Two of these carry a 212 kg spraying drone on the ground. Each forms a pair of legs and the member that joins them under the frame. 400 a year.

Datum: ground level on the aircraft's centreline, x sideways, z up. All fittings take 30 mm round tube.
- Frame clamps, 32 wide, at x = ±208. Tube axis at z = 1,059.5.
- Skids, 30 in diameter, at x = ±480, z = 28. Their tees stand square to the leg, with an M5 bolt in the hoop's plane 38 up the leg from the skid's axis.
- A crossbar joins the legs at z = 371, with an M5 bolt fore and aft through each leg. Its tees are made for legs that lean in by 8°.
- Battery supports need straight leg up to 825 above the skid.

Touchdown puts 1,040 N up each leg while the crossbar pulls in with 280 N. A sideways drift adds 156 N at each foot. Wet fields and chemicals.

One bent tube replaces two legs, a beam and two corner joints. It is 6061, bent as T4 and aged to T6, then drilled and anodised.

The clamp section decides the wall. Vertical load gives 1,040 x 0.272 = 283 N m, and the crossbar takes off 280 x 0.688 = 193. Drift acts at the ground and adds 156 x 1.06 = 165. In all that is about 255 N m: 221 MPa in a 30 x 2 tube, against a yield of 240. A 1.5 mm wall would reach 280 and bend.

The bend radius is 120 on the centreline, four diameters. That stretches the outside of the tube by 15 / 120 = 12.5%. T6 is sure of only 8 to 10% and could crack, so the tube is bent as T4 and aged afterwards. The radius leaves 7 mm of straight tube outside each clamp. A radius of 130 would run the bend into the clamp.

The legs end 15.5 from the skid's axis, 0.5 clear of its surface. Four 5.5 mm cross holes take the tee bolts. The crossbar's holes run fore and aft, where sideways bending stresses the wall least.

The model, in CadQuery:

```python
"""Hoop."""

from math import cos, radians, sin, tan
import cadquery as cq

ARM_Z = 1117.5  # arm axis above the ground
CLEAR = {3: 3.4, 4: 4.5, 5: 5.5, 6: 6.6, 8: 9}  # clearance holes
BEAM = 50
PLATE_T = 3
FLOOR_Z = ARM_Z - BEAM / 2
UNDER_Z = FLOOR_Z - PLATE_T
RAIL_H = 15
LEG_D = 30
LEG_WALL = 2
SPLAY = 8
HOOP_BEND = 120
HOOP_Z = UNDER_Z - RAIL_H - LEG_D / 2
SKID_X = 480
SKID_Z = 28
LEG_END = LEG_D / 2 + 0.5  # along the leg, from the skid's axis
CROSSBAR_Z = 371
CROSSBAR_UP = (CROSSBAR_Z - SKID_Z) / cos(radians(SPLAY))
TEE_BOLT = 38
SHOULDER_X = SKID_X - (HOOP_Z - SKID_Z) * tan(radians(SPLAY))


def on_leg(b):
    """The point of a leg's axis that lies b above the skid."""
    return cq.Vector(SKID_X - b * sin(radians(SPLAY)), 0, SKID_Z + b * cos(radians(SPLAY)))


def make_hoop():
    foot = on_leg(LEG_END)
    along = on_leg(1) - on_leg(0)
    setback = HOOP_BEND * tan(radians(90 - SPLAY) / 2)  # from the shoulder's corner to the ends of its bend
    bend = on_leg((HOOP_Z - SKID_Z) / cos(radians(SPLAY)) - setback)
    top_x = SHOULDER_X - setback
    path = (
        cq.Workplane("XZ")
        .moveTo(foot.x, foot.z)
        .lineTo(bend.x, bend.z)
        .tangentArcPoint((top_x, HOOP_Z), relative=False)
        .lineTo(-top_x, HOOP_Z)
        .tangentArcPoint((-bend.x, bend.z), relative=False)
        .lineTo(-foot.x, foot.z)
    )
    hoop = (
        cq.Workplane(cq.Plane(origin=foot, xDir=(0, 1, 0), normal=along))
        .circle(LEG_D / 2)
        .circle(LEG_D / 2 - LEG_WALL)
        .sweep(path)
    )

    crossbar = on_leg(CROSSBAR_UP)
    crossbar_holes = (
        cq.Workplane("XZ")
        .pushPoints([(crossbar.x, crossbar.z), (-crossbar.x, crossbar.z)])
        .circle(CLEAR[5] / 2)
        .extrude(LEG_D, both=True)
    )
    across = (cos(radians(SPLAY)), 0, sin(radians(SPLAY)))
    tee_hole = (
        cq.Workplane(cq.Plane(origin=on_leg(TEE_BOLT), xDir=(0, 1, 0), normal=across))
        .circle(CLEAR[5] / 2)
        .extrude(LEG_D, both=True)
    )
    return hoop.cut(crossbar_holes).cut(tee_hole).cut(tee_hole.mirror("YZ"))


result = make_hoop()
```
